- Rainwater-pipe duty on a painting robot: thinner and wash water from a trough leave through a hole in the turret's side wall and must drop clear of the turret.
- The hole is level. Measured from the wall's face it is 16.02 mm wide for 15 mm, then 14 mm wide.
- Below it a ledge stands out 70 mm from the wall, its top 23 mm under the hole's axis. Nothing may drip on it.
- A spring can swings past farther out. Stay within 90 mm of the wall and 12 mm of the hole's axis.
- No load beyond a knock during cleaning.
- Needed: 200 a year.

The liquid must get past a 70 mm ledge, so the spout stands out 76 mm and drips 6 mm beyond the edge. With 14 mm seated in the wall the cut length is 90 mm, and the end stays 14 mm inside the limit set by the swinging can.

It is plain 16 × 1 mm tube in stainless 304, which thinner and water leave alone without paint. The 14 mm bore continues the drilled hole at the same width. The seat is 1 mm deeper than the tube goes, which leaves a groove 1 mm long and 1 mm deep between them; sludge may fill it, but that doesn't narrow the way. Drawn tube may be 0.1 mm over its 16 mm, and then it won't enter the 16.02 mm seat. So the inner end is turned to 15.95 mm, give or take 0.03 mm, over 15 mm of its length; that also leaves a thin film's room for adhesive. Tube may be 0.1 mm under as well, and an end already below 15.92 mm goes in unturned, with at most 0.06 mm of film all round.

A film of plain adhesive could insulate the spout from the turret, and thinner running through could then charge it until it sparks in the vapour. The adhesive is therefore a conductive epoxy, and once it has set a meter must show less than 1 MΩ between the spout and the turret's bare metal.

Sawing, turning that one end and tumbling finish it. Tumbling takes the burr off both ends, where it would catch sludge or a cleaner's hand.

The part in build123d (millimetres):

```python
"""Drain spout. Z runs outward along the level hole; the origin is the tube's inner end, 14 mm behind the wall's face."""

from build123d import *

DRAIN_D = 14
SPOUT_D = 16
SPOUT_L = 90
TURNED_D, TURNED_L = 15.95, 15  # the inner end, within 0.03, for a 16.02 seat; conductive epoxy holds and earths it there
WAY = {"X": Vector(1, 0, 0), "Y": Vector(0, 1, 0), "Z": Vector(0, 0, 1)}
CUT = Mode.SUBTRACT


def across(axis, level):
    """The sketch plane square to an axis; it has the two other coordinates in their order."""
    return {"X": Plane.YZ.offset(level), "Y": Plane.XZ.offset(-level), "Z": Plane.XY.offset(level)}[axis]


def sites(facing, level, points=((0, 0),)):
    """Places on a face that looks along "+Z", "-Y" and so on."""
    plane, way = across(facing[1], level), WAY[facing[1]] * (1 if facing[0] == "+" else -1)
    return [Plane(plane.from_local_coords(p), x_dir=plane.x_dir, z_dir=way).location for p in points]


def disc(r, *at):
    with BuildSketch() as sketch:
        with Locations(*(at or [(0, 0)])):
            Circle(r)
    return sketch.sketch


def holes(places, d, depth):
    with Locations(*places):
        Cylinder(d / 2, depth, align=(Align.CENTER, Align.CENTER, Align.MAX), mode=CUT)


def flat_plate(sketch, thickness, *drilled):
    with BuildPart() as part:
        extrude(sketch, thickness)
        for d, points in drilled:
            holes(sites("+Z", thickness, points), d, thickness)
    return part.part


with BuildPart() as spout:
    add(flat_plate(disc(SPOUT_D / 2), SPOUT_L, (DRAIN_D, [(0, 0)])))
    add(flat_plate(disc(SPOUT_D / 2 + 1), TURNED_L, (TURNED_D, [(0, 0)])), mode=CUT)  # what the lathe takes off

result = spout.part
```
